Please design the panel that closes the back of a power supply and holds its fan. Measure in mm: x right of centre, y behind the face, z above the underside. The case is 82.5 wide and 40.1 high, and nothing but the card edge may pass y 260.

Fan: 40 square, 28 deep, centre x −19.2, z 20.05, intake at y 258.5, holes 32 apart for 4.2 self-tapping screws. It draws 2 l/s through this panel; holes 5 across at most. Card edge: 30 × 1.6, centre x 20, z 5.8. Base floor: top z 1, present right of x 1.3, with countersunk M3 holes at (9, 253) and (23, 253). Left wall: 1 thick, ends at y 228, M3 hole at y 223, z 18; this part closes the gap behind it. Right wall: 1 thick, runs on to y 259.5; this part fits inside it. Cover: absent over the fan (left of x 1.3, behind y 230); a flange inside this panel with an M3 thread at x 20, z 33.7, and another inside the left wall, down to z 30. A board support, 4.2 in diameter, stands at (32, 248). Quantity: 100,000 a year.

One folding of 1 mm galvanised steel does three jobs: back wall, fan seat and the missing end of the left wall. It comes from a progressive die and is tumbled.

The grille has 37 hexagons, 4.3 mm across flats and 4.97 mm across corners, so they stay within 5 mm. Their area is 37 × 16 = 592 mm², which gives 3.4 m/s at 2 l/s. Webs are 1.1 mm, a little over the sheet's thickness. Over the fan the panel keeps the full 40.1 mm height, because floor and cover are absent there.

A flange runs forward along the fan, flush with the left wall, then steps in by one sheet and ends as a lip inside that wall. A foot lies on the floor. Foot and lip have tapped collars for screws from outside, and the foot is cut round the board support.

The lip covers the gap behind the left wall from z 2.5 to 29. If it started at z 7, a slit 2.5 mm wide (y 228 to 230.5) and 7 mm high would stay open below it, 2 mm over the 5 mm allowed. Starting at z 2.5, it stands 0.5 mm above the bend at the wall's foot and leaves an opening of 2.5 × 2.5 mm in the side.

The fan and cover screws are countersunk. The card passes through a 32 × 3.6 mm slot, 1 mm clear all round.

CAD program (FreeCAD, mm):

```python
"""Rear panel."""

import math

import FreeCAD as App
import Part
from FreeCAD import Vector

WIDTH, HEIGHT, LENGTH = 82.5, 40.1, 259.5
T = 1
BEND_R = 1
SIDE = WIDTH / 2
WALL_TOP = 38.2
JOGGLE_ANGLE = 28
SCREW_D, SCREW_HEAD, SCREW_SEAT, COLLAR_H = 3, 5.5, 4.2, 1.1  # M3 into tapped collars: four turns, as many as the sheet gives
SCREW_Z = 33.7
WALL_END, REAR_LIP = 228, 218.5  # the left wall ends on a lip of the rear panel
LIP_Z = 2.5  # just above the bend at the foot of the left wall
LIP_H = 26.5
FAN_S = 40
FAN_L = 28
FAN_PITCH = 32
FAN_BORE = 38
FAN_X, FAN_Z, FAN_BACK = -19.2, HEIGHT / 2, LENGTH - T
FAN_FRONT = FAN_BACK - FAN_L
NOTCH_X, NOTCH_Y = FAN_X + FAN_S / 2 + 0.5, FAN_FRONT - 0.5
FAN_SCREW_HEAD = 6
FAN_SCREW_SEAT = 4.7
GRILLE_AF, GRILLE_PITCH = 4.3, 5.4
BOARD_Z = 5
BOARD_T = 1.6
EDGE_X = 20
EDGE_W = 30
MOUNTS, STANDOFF_D = [(-32, 33), (32, 33), (-12.5, 111), (32, 140), (-32, 196.5), (32, 248)], 4.2

REAR_LIP_SCREW = [(WALL_END - 5, 18)]  # y, z
FLOOR_SCREWS = [(EDGE_X + dx, 253) for dx in (-11, 3)]  # x, y
REAR_SCREW = [(SCREW_Z, EDGE_X)]  # z, x
FAN_SCREWS = [(FAN_Z + k * FAN_PITCH / 2, FAN_X + i * FAN_PITCH / 2) for i in (-1, 1) for k in (-1, 1)]  # z, x


def folded(points, width, t=T, r=BEND_R):
    """Sheet along its middle line, bent at every corner."""
    axis = Vector(width).normalize()
    at = points[0] - axis.cross((points[1] - points[0]).normalize()) * (t / 2)
    edges = []
    for side in (points, points[::-1]):  # out along one face of the sheet, back along the other
        legs = [(b - a).normalize() for a, b in zip(side, side[1:])]
        offsets = [axis.cross(leg) * (t / 2) for leg in legs]
        start, end = side[0] + offsets[0], side[-1] + offsets[-1]
        edges.append(Part.LineSegment(at, start).toShape())
        at = start
        for i, corner in enumerate(side[1:-1]):
            into, out = legs[i], legs[i + 1]
            half = into.getAngle(out) / 2
            setback = (r + t / 2) * math.tan(half)
            a = corner - into * setback + offsets[i]
            b = corner + out * setback + offsets[i + 1]
            inward = (out - into).normalize()
            center = corner + inward * ((r + t / 2) / math.cos(half))
            middle = center - inward * (a - center).Length
            edges.append(Part.LineSegment(at, a).toShape())
            edges.append(Part.Arc(a, middle, b).toShape())
            at = b
        edges.append(Part.LineSegment(at, end).toShape())
        at = end
    return Part.Face(Part.Wire(edges)).extrude(width)


def run(angle=JOGGLE_ANGLE):
    """Length of the slope of a joggle that steps over one sheet."""
    return T / math.tan(math.radians(angle))


def collar(body, points, axis, t=T):
    """Extruded, tapped collar in the last sheet under each screw head."""
    outside = [Part.makeCylinder((SCREW_D + t) / 2, t + COLLAR_H, p, axis) for p in points]
    bore = [Part.makeCylinder(SCREW_D / 2, t + COLLAR_H, p, axis) for p in points]
    return body.fuse(outside).cut(bore).removeSplitter()


def countersink(body, points, seat, head):
    """Countersunk 90 degree holes through the rear."""
    tools = []
    for z, x in points:
        p, inward = Vector(x, LENGTH, z), Vector(0, -1, 0)
        tools.append(Part.makeCylinder(seat / 2, T, p, inward))
        tools.append(Part.makeCone(head / 2, seat / 2, (head - seat) / 2, p, inward))
    return body.cut(tools)


def block(xs, ys, zs):
    size = [b - a for a, b in (xs, ys, zs)]
    return Part.makeBox(*size, Vector(xs[0], ys[0], zs[0]))


def honeycomb(x, z, pitch, rows, columns):
    return [(x + (column + row % 2 / 2) * pitch, z - row * pitch * math.cos(math.pi / 6)) for row in rows for column in columns]


inner, foot, wall, corner = SIDE - T - 0.2, 1.5 * T, SIDE - T / 2, T + BEND_R - SIDE

panel = folded(
    [Vector(NOTCH_X + 1, y, z) for y, z in ((249, foot), (LENGTH - T / 2, foot), (LENGTH - T / 2, WALL_TOP))],
    Vector(inner - 2 - NOTCH_X, 0, 0),
)
panel = panel.fuse(block((corner, NOTCH_X - 0.2), (FAN_BACK, LENGTH), (0, HEIGHT)))
panel = panel.fuse(block((corner, inner), (FAN_BACK, LENGTH), (3.5, WALL_TOP)))

# flange along the fan, flush with the left wall
flange = folded(
    [Vector(x, y, 2) for x, y in ((FAN_X, LENGTH - T / 2), (-wall, LENGTH - T / 2), (-wall, NOTCH_Y + 0.5))],
    Vector(0, 0, WALL_TOP - 2),
)

# lip inside the left wall
lip = folded(
    [
        Vector(-wall, NOTCH_Y + 4, LIP_Z),
        Vector(-wall, NOTCH_Y, LIP_Z),
        Vector(T - wall, NOTCH_Y - run(), LIP_Z),
        Vector(T - wall, REAR_LIP, LIP_Z),
    ],
    Vector(0, 0, LIP_H),
)
panel = panel.fuse(flange).fuse(lip).removeSplitter()

# clears the standoff
panel = panel.cut(Part.makeCylinder(STANDOFF_D / 2 + 1, 3, Vector(*MOUNTS[-1], 0)))

# fan grille, hexagons with a corner up
hexagon_r = GRILLE_AF / 2 / math.cos(math.pi / 6)
corners = [
    Vector(FAN_X + hexagon_r * math.sin(k * math.pi / 3), FAN_BACK, FAN_Z + hexagon_r * math.cos(k * math.pi / 3))
    for k in range(6)
]
hexagon = Part.Face(Part.makePolygon(corners + corners[:1])).extrude(Vector(0, T, 0))
grille = [
    hexagon.translated(Vector(x, 0, z))
    for x, z in honeycomb(0, 0, GRILLE_PITCH, range(-3, 4), range(-4, 4))
    if math.hypot(x, z) < FAN_BORE / 2 - 2
]
# opening for the board edge
opening = Part.makeBox(
    EDGE_W + 2, T, BOARD_T + 2,
    Vector(EDGE_X - (EDGE_W + 2) / 2, FAN_BACK, BOARD_Z + BOARD_T / 2 - (BOARD_T + 2) / 2),
)
opening = opening.makeFillet(0.5, [e for e in opening.Edges if abs(e.tangentAt(e.FirstParameter).y) > 0.9])
panel = panel.cut(grille).cut(opening)

panel = countersink(panel, REAR_SCREW, SCREW_SEAT, SCREW_HEAD)
panel = countersink(panel, FAN_SCREWS, FAN_SCREW_SEAT, FAN_SCREW_HEAD)

panel = collar(panel, [Vector(x, y, T) for x, y in FLOOR_SCREWS], Vector(0, 0, 1))
panel = collar(panel, [Vector(T - SIDE, y, z) for y, z in REAR_LIP_SCREW], Vector(1, 0, 0))

result = panel
Part.show(result)
```
